If a bellows in our acid pump tears, liquid collects at the bottom of a 180 mm air chamber. Two electrodes there, 22 mm apart and 80 mm below the chamber's axis, must sense it by conduction before it reaches the central air port. The chamber holds dry air at up to 0.3 MPa, which must not leak or push an electrode out.

Each sits in a plastic nipple. Depths are from its inner end:

- gland for a 6 × 1.5 mm O-ring: 9.3 mm mouth, 8.4 mm bore from 1.2 to 3.3 mm
- 6 mm hole, on to 18 mm
- 8.2 mm bore, from 18 to 40 mm, where the controller's 4 mm push-on socket enters.

The nipple screws into a G3/8 hole, 15 mm across its thread crests, in a metal wall, with acid fume outside. A moving screw head comes within 6.7 mm of the electrode's axis and 1.3 mm of the nipple's end.

Yearly quantity: 800.

The electrode is a contact, a seal and a plug pin in one, so I turn it in one piece from 316 stainless rod. The button normally stands in dry air, but acid fume can reach the pin.

An 11 mm button faces the chamber. It reaches 85.5 mm below the axis, so a pool 4.5 mm deep touches both electrodes. It covers the gland's mouth, yet clears the moving screw head by 1.2 mm and the metal hole's thread crests by 2 mm.

The button is on the pressure side. Air at 0.3 MPa on the 6.1 mm shank pushes with about 9 N, and this seats the button instead of driving the electrode out.

The 6.1 mm shank is 0.1 mm tight in the nipple. It leaves the O-ring 1.15 mm, a squeeze of 23%. A 20° taper leads the shank through the ring without cutting it.

The 9 mm long pin is 4 mm thick, to suit the socket.

The model, in build123d:

```python
"""Leak electrode. Leaked liquid bridges the two buttons at the bottom of an air chamber; the controller's leads plug onto the 4 mm pins.

z runs outward from the metal wall's outer face; the nipple's inner end is at z = -15.5."""

from math import radians, tan
from build123d import *

EDGE = 0.5
NIPPLE_L = 24.5
NIPPLE_ROOT = 15.5
NIPPLE_DRILLED = 22
GLAND_LEAD = 1.2
GLAND_ANGLE = 20
ELECTRODE_D, ELECTRODE_PRESS, BUTTON_D, BUTTON_L, PIN_D, PIN_L = 6, 0.1, 11, 1.5, 4, 9
GLAND_FLARE = 2 * GLAND_LEAD * tan(radians(GLAND_ANGLE))
SHANK_D = ELECTRODE_D + ELECTRODE_PRESS
UP = (Align.CENTER, Align.CENTER, Align.MIN)


def disc(d, z0, z1, mode=Mode.ADD):
    with Locations((0, 0, z0)):
        Cylinder(d / 2, z1 - z0, align=UP, mode=mode)


def cone(d0, d1, z0, z1, mode=Mode.ADD):
    with Locations((0, 0, z0)):
        Cone(d0 / 2, d1 / 2, z1 - z0, align=UP, mode=mode)


def rims(part, d, *heights):
    """The circular edges of diameter d at these heights."""
    circles = part.edges().filter_by(GeomType.CIRCLE)
    return [e for e in circles if abs(2 * e.radius - d) < 0.01 and any(abs(e.arc_center.Z - z) < 0.01 for z in heights)]


shoulder = NIPPLE_L - NIPPLE_DRILLED
with BuildPart() as electrode:
    disc(BUTTON_D, -NIPPLE_ROOT - BUTTON_L, -NIPPLE_ROOT)
    disc(SHANK_D, -NIPPLE_ROOT, shoulder - GLAND_LEAD)
    cone(SHANK_D, SHANK_D - GLAND_FLARE, shoulder - GLAND_LEAD, shoulder)
    disc(PIN_D, shoulder, shoulder + PIN_L)
    chamfer(rims(electrode, PIN_D, shoulder + PIN_L), EDGE)

result = electrode.part
```
